- Closes the front of a live centre's housing, carries the shaft seal and pushes the front bearing's outer ring rearward to set preload.
- Datum: the housing's mouth, plus toward the rear.
- Housing: 45.8 mm outside, thread M43 × 0.75 from 0 to 4.5 mm, then a relief to 6 mm. Medium thread locker keeps the cap from turning once the preload is set, and seals the thread.
- Outer ring: front face at +6 mm, 34.6 to 42 mm in diameter. The bearing's cage starts just behind that face; keep the seal 2 mm clear.
- Seal: 37 mm outside, 4 mm wide, running on a 30 mm shaft.
- Turning splash ring: 38.2 mm outside, rear face at −6 mm. The shaft's 31 mm collar lies from −6 to −5 mm, and the cap must pass over it.
- Bearing stacks vary by up to 0.3 mm.
- Axial load: 300 N preload, about 1.1 kN in heavy work.
- Must be adjustable with the splash ring fitted, using a hook spanner with a 3 mm pin.
- Coolant and chips outside, grease inside; 3,000 a year.

Nothing runs on this part and its load is small, so C45 is enough, turned from bar and blackened. Thread, seal seat and the spigot's end face are cut in one chucking, because the end face must press the bearing ring squarely.

The spigot reaches +6 mm while the flange stops 0.4 mm short of the housing. That gap absorbs the 0.3 mm of stack variation, so no spacer is ground to suit. The thread is 3.4 mm long, about four and a half turns.

The seal seat is 37 mm with a lead-in. Ahead of it the bore is 32 mm, which clears the collar by 0.5 mm a side. A 39.2 mm recess takes the splash ring 0.8 mm deep, with 0.5 mm left round and behind it as a barrier to chips.

One radial hole, 3.2 mm wide and 3 mm deep, takes the spanner's pin at −3 mm, behind the splash ring.

CAD program (CadQuery, mm):

```python
"""Cap."""

from math import radians, tan
import cadquery as cq

EDGE = 0.3
RELIEF_UNDER = 1.5
PIN_HOLE_D, PIN_HOLE_DEPTH = 3.2, 3  # for a hook spanner with a 3 mm pin
SEAL_D = 37
SEAL_W = 4
BEARING_Z = 6
CAP_THREAD, CAP_PITCH = 43, 0.75  # M43x0.75, whose core passes the outer ring
CAP_RELIEF_W = 2 * CAP_PITCH
CAP_THREAD_L = BEARING_Z - CAP_RELIEF_W
NOSE_TO = -6
COLLAR_D = 31
CAP_D, CAP_RIM = 45.5, 2
CAP_STEP_D, CAP_STEP_Z, CAP_COVE_R = 42.8, -4.2, 1.2
CAP_LIP_D, CAP_FRONT_Z = 39.8, -6.8
CAP_GAP = 0.4  # stays open behind the flange, so that the cap takes up the stack's tolerances and wear
CAP_NECK_D, CAP_THREAD_FROM = CAP_THREAD - RELIEF_UNDER, CAP_RELIEF_W - CAP_GAP
PIN_HOLE_Z = -3
RING_D = 38.2
LABYRINTH = 0.5
RECESS_D, RECESS_Z = RING_D + 2 * LABYRINTH, NOSE_TO + LABYRINTH
CAP_BORE = COLLAR_D + 1  # cap and seal come off over the nose
CAGE_ROOM = 2  # between the seal and the rollers' cage
SEAL_Z, SEAL_MOUTH_D = BEARING_Z - CAGE_ROOM - SEAL_W, SEAL_D + 2 * EDGE


def cone_l(large, small, angle):
    return (large - small) / 2 / tan(radians(angle / 2))


def profile(*corners):
    """Half section through (diameter, z) corners."""
    return cq.Workplane("XZ").polyline([(d / 2, z) for d, z in corners]).close()


def pin_hole(d, z):
    """What the drill takes out of the diameter d for the spanner's pin."""
    mouth, bottom = d / 2 + PIN_HOLE_DEPTH, d / 2 - PIN_HOLE_DEPTH
    return (
        cq.Workplane("XZ")
        .polyline([(mouth, z), (mouth, z + PIN_HOLE_D / 2), (bottom, z + PIN_HOLE_D / 2),
                   (bottom - cone_l(PIN_HOLE_D, 0, 118), z)])
        .close()
        .revolve(360, (0, z, 0), (1, z, 0))
    )


# its spigot bears on the outer ring and sets the preload
cap = profile(
    (RECESS_D, CAP_FRONT_Z), (CAP_LIP_D, CAP_FRONT_Z), (CAP_STEP_D, CAP_STEP_Z), (CAP_STEP_D, -CAP_RIM),
    (CAP_D, -CAP_RIM), (CAP_D, -CAP_GAP), (CAP_NECK_D, -CAP_GAP), (CAP_NECK_D, CAP_THREAD_FROM),
    (CAP_THREAD, CAP_THREAD_FROM), (CAP_THREAD, CAP_THREAD_L), (CAP_NECK_D, CAP_THREAD_L + CAP_PITCH),
    (CAP_NECK_D, BEARING_Z), (SEAL_MOUTH_D, BEARING_Z), (SEAL_D, BEARING_Z - cone_l(SEAL_MOUTH_D, SEAL_D, 30)),
    (SEAL_D, SEAL_Z), (CAP_BORE, SEAL_Z), (CAP_BORE, RECESS_Z), (RECESS_D, RECESS_Z),
).revolve(360, (0, 0, 0), (0, 1, 0))
cap = (
    cap.edges("%CIRCLE")
    .filter(lambda e: abs(e.radius() - CAP_STEP_D / 2) + abs(e.Center().z + CAP_RIM) < 1e-3)
    .fillet(CAP_COVE_R)
)
cap = cap.cut(pin_hole(CAP_STEP_D, PIN_HOLE_Z))

result = cap
```
